Small auxiliary switches on the front of a larger switch report its position. A sliding piece takes the motion from a steel cam up to them. Heights and widths are from the cam's axis, depths from the mounting plane.

- Cam track below: its surface is at radius 12.7 in Off and lifts the slide 1.9 mm toward On and Test. Its ramps are made for a nose of radius 2.
- Guides: rails in front and behind leave depth 68.1 to 71.5, at heights 25 to 39; side walls at ±15.75.
- Return spring: 5.5 mm outside, 4.1 inside, between the slide at height 19.5 and a fixed boss at 41.5; 8 to 12 N.
- Switch plungers are pushed upward at widths 11 to 13.3 on both sides, at about height 38.5, in front of depth 71.5 and up to 78. The front wall, depth 77 to 79, has a window there on each side, at widths 10.5 to 13.8 and heights 33.5 to 45.
- Must run without jamming for 8,000 operations.
- One per switch, 20,000 a year.

With only 12 N to carry and rubbing on every side, acetal does the job: it slides on steel and on the rails with little wear. It moulds in one piece, fingers included.

The body is a plate 3 mm thick, with 0.2 mm of play to the rails in front and behind. It is 31 mm wide between walls 31.5 mm apart, and 22.5 mm tall. That long guided edge keeps it from tipping if only one switch pushes back.

A round nose of radius 2 rides on the cam. The spring sits in a 6.4 mm slot in the middle of the plate, in line with the nose, so it adds no tilt. A peg 2.4 mm wide inside the coil keeps it there while the slide is fitted.

The top edge is at height 39, so at full lift it still clears the boss by 0.6 mm. Two fingers stand forward to depth 78 and push the switches.

The model, in FreeCAD:

```python
"""Auxiliary slide."""

import math

import FreeCAD as App
import Part
from FreeCAD import Vector

DRAFT = 0.5
PLAY = 0.2
ROUND = 0.6
LID_FRONT = 79
ANCHOR = 45.5
ANCHOR_BOSS = 8
AUX_TRACK = 12.7
SLIDE_BACK, SLIDE, SLIDE_HALF, SLIDE_FOOT, SLIDE_TOP, SLIDE_SEAT, NOSE_D = 68.3, 3, 15.5, 16.5, 39, 19.5, 4
SLIDE_FINGER = (11, 13.3, 34.5, 38.5)
SPRING_ROOM = ANCHOR - ANCHOR_BOSS / 2 - SLIDE_SEAT
DETENT_SPRING = dict(wire=1, outer=6, active_coils=13, free_length=28.5, fitted_length=SPRING_ROOM)


def about_y(points):
    return [*points, *[(-x, y) for x, y in reversed(points)]]


def rect(x0, x1, y0, y1, z):
    return Part.makePolygon([Vector(x, y, z) for x, y in [(x0, y0), (x1, y0), (x1, y1), (x0, y1), (x0, y0)]])


def prism(x0, x1, y0, y1, start, end, angle=DRAFT):
    """The rectangle extruded along Z from start to end, narrowing by the draft angle."""
    inset = (end - start) * math.tan(math.radians(angle))
    root = rect(x0, x1, y0, y1, start)
    tip = rect(x0 + inset, x1 - inset, y0 + inset, y1 - inset, end)
    return Part.makeLoft([root, tip], True, True)


def cam_follower(nose, top):
    """A plate with a round nose, and a slot and peg for its spring."""
    slot, peg = DETENT_SPRING["outer"] / 2 + PLAY, 1.2
    points = about_y([(NOSE_D / 2, nose), (NOSE_D - 1, SLIDE_FOOT), (SLIDE_HALF, SLIDE_FOOT), (SLIDE_HALF, top), (slot, top),
                      (slot, SLIDE_SEAT), (peg, SLIDE_SEAT), (peg, top - 2)])
    corners = [Vector(x, y, SLIDE_BACK) for x, y in points]
    sides = Part.makePolygon(corners)
    tip = Part.Arc(corners[-1], Vector(0, nose - NOSE_D / 2, SLIDE_BACK), corners[0]).toShape()
    plate = Part.Face(Part.Wire([*sides.Edges, tip])).extrude(Vector(0, 0, SLIDE))
    # every edge that runs along the depth (Z), above the nose
    edges = [e for e in plate.Edges if e.BoundBox.ZLength > SLIDE / 2 and e.CenterOfMass.y > nose + ROUND]
    return plate.makeFillet(ROUND, edges)


plate = cam_follower(AUX_TRACK + NOSE_D / 2, SLIDE_TOP)
finger = prism(*SLIDE_FINGER, SLIDE_BACK + SLIDE, LID_FRONT - 1)
slide = plate.multiFuse([finger, finger.mirror(Vector(0, 0, 0), Vector(1, 0, 0))]).removeSplitter()

result = slide
Part.show(result)
```
